- The end of a robot gripper's finger, which users may swap for their own.
- Datum: the plane where the two closed fingers meet, and the top of the finger's holder.
- The holder is 21 mm wide. Its front has a step 10 mm deep from the top, whose face lies 5.5 mm behind the datum plane. Two M3 threads lie in that face, 5 mm below the top and 11 mm apart.
- A rubber pad, 1.5 mm thick and 31 × 20 mm, is bonded to the front and ends at the datum plane.
- The grip is up to 200 N, anywhere on the pad.
- Splashes and wiping.
- 8,000 a year.

Seen from the side, this piece has one section across its whole width. So it is extruded in 6061-T6 and sawn into 21 mm lengths; only the screw holes are left to machine. Black anodising follows.

A tongue 4 mm thick fills the holder's step, and above it the tip is 7 mm thick and 32 mm long, enough for the pad. The tip's shoulder rests on the holder's top. The tongue is 9.8 mm long, 0.2 mm short of the step, so that it never bottoms first.

The tongue is the weakest section. With 200 N at the very end, 32 mm up, it sees 6,400 Nmm on 21 × 4² / 6 = 56 mm³, or 114 MPa, under half of what the alloy bears before it yields.

Two M3 screws are countersunk from the front, so their heads stay behind the gripping face. The back's upper edge has a 2 mm chamfer.

The part in build123d (millimetres):

```python
"""Fingertip. x = 0 is the plane where the two closed fingers meet, and the holder's top is at z = 131.3."""

import math
from functools import cache
from build123d import *

CAST_FILLET = 2
CLEARANCE = {2: 2.4, 3: 3.4, 4: 4.5, 6: 6.6}
HEAD_TOP = 111
CAP_T = 3
FINGER_Z = HEAD_TOP + CAP_T + 0.3
FINGER_W = 21
HOLDER_H = 17
HOLDER_T = 10
TIP_L, TIP_T, TONGUE_L, TONGUE_T, PAD_T = 32, 7, 10, 4, 1.5
FLIP = Rot(180, 0, 0)


def corners(outline):
    """The points of an outline; a third number at a point is its chamfer."""
    points = []
    for before, here, after in zip(outline[-1:] + outline[:-1], outline, outline[1:] + outline[:1]):
        if len(here) == 2:
            points.append(here)
            continue
        for other in (before, after):
            share = here[2] / math.dist(here[:2], other[:2])
            points.append((here[0] + (other[0] - here[0]) * share, here[1] + (other[1] - here[1]) * share))
    return points


def section(outline, plane=Plane.XZ, rounded=()):
    """The sketch of an outline of (x, z), with a fillet at the points in rounded; this part has none."""
    with BuildSketch(plane) as sketch:
        Polygon(*corners(outline), align=None)
        for at in rounded:
            fillet(sketch.vertices().sort_by_distance(at)[0], CAST_FILLET)
    return sketch.sketch


HOLDER_TOP = FINGER_Z + HOLDER_H
TONGUE_X = PAD_T + TONGUE_T
TIP_SCREWS = [Pos(PAD_T + HOLDER_T, y, HOLDER_TOP - TONGUE_L / 2) * Rot(0, 90, 0) for y in (-5.5, 5.5)]
TIP_SUNK = [at * Pos(0, 0, -HOLDER_T) * FLIP for at in TIP_SCREWS]


def fingertip_outline():
    back, root, top = PAD_T + TIP_T, HOLDER_TOP - TONGUE_L + 0.2, HOLDER_TOP + TIP_L
    return [(PAD_T, root), (TONGUE_X, root), (TONGUE_X, HOLDER_TOP), (back, HOLDER_TOP), (back, top, 2), (PAD_T, top)]


@cache
def make_fingertip():
    with BuildPart() as tip:
        extrude(section(fingertip_outline()), FINGER_W / 2, both=True)
        with Locations(*TIP_SUNK):
            CounterSinkHole(CLEARANCE[3] / 2, 1.12 * 3, TONGUE_T, counter_sink_angle=90)
    return tip.part


result = make_fingertip()
```
